A gearmotor's plain shaft has to drive a model-car wheel through this piece, with 0.35 N m at most. Distances run outward from the gearbox face. The shaft is 4 mm in diameter and ends at 14.5 mm; from 4.5 mm outward it has a flat 1.5 mm from its axis. A clip on it reaches 3.1 mm, and two screw heads, 5.6 mm across and centred 8.5 mm from the axis, reach 3.9 mm. The wheel's socket fits a 12 mm hexagon, is 5 mm deep, and its floor lies at 22 mm; an M4 screw comes through it from outside, its tip at 16.5 mm. The wheel adds up to 100 N downwards or 150 N in a collision, at 18.5 mm. It must come off without disturbing the motor. 8,000 a year, used indoors.

Free-cutting brass C360 in 12 mm hexagon bar already has the drive shape, so the piece is sawn, turned from both ends, cross-drilled and tapped.

It is 18 mm long, filling the space from 4 to 22 mm. That gives 10.5 mm of shaft in the bore and 5.5 mm of M4 thread at the far end, with 2 mm between screw tip and shaft.

The outer 6 mm stays hexagonal for the 5 mm socket. The rest is turned to 11 mm, which passes between the motor's screw heads with 0.2 mm to spare on each side, should the piece be pushed in too far.

An M3 set screw sits 5.5 mm from the inner end, well onto the flat. The round neck gives it 3.5 mm of thread, and a 4 mm screw finishes flush. Because it holds the coupling on its own, the wheel comes off by its centre screw alone.

The model, in OpenSCAD:

```openscad
// Hex coupling. The shaft enters at z = 0; the far end of the bore is tapped M4.

$fn = 96;

SHAFT_D = 4;
HEX = 12;
COUPLING_L = 18;
COUPLING_HEX_L = 6;
COUPLING_D = 11;
SET_SCREW_AT = 5.5;
LEAD_IN = 0.5;
HEX_END_D = HEX - 0.4;

neck = COUPLING_L - COUPLING_HEX_L;
corner = HEX / 2 + 1.2;

module coupling() {
    difference() {
        intersection() {
            linear_extrude(COUPLING_L)
                circle(r = HEX / 2 / cos(30), $fn = 6);
            rotate_extrude()
                polygon([
                    [SHAFT_D / 2 + 0.3, 0],
                    [COUPLING_D / 2 - LEAD_IN, 0],
                    [COUPLING_D / 2, LEAD_IN],
                    [COUPLING_D / 2, neck - (corner - COUPLING_D / 2)],
                    [corner, neck],
                    [corner, COUPLING_L - (corner - HEX_END_D / 2) * tan(30)],
                    [HEX_END_D / 2, COUPLING_L],
                    [SHAFT_D / 2 + 0.3, COUPLING_L],
                    [SHAFT_D / 2, COUPLING_L - 0.3],
                    [SHAFT_D / 2, 0.3]
                ]);
        }
        translate([0, 0, SET_SCREW_AT])
            rotate([0, 90, 0])
                cylinder(r = 1.5, h = HEX);
    }
}

coupling();
```
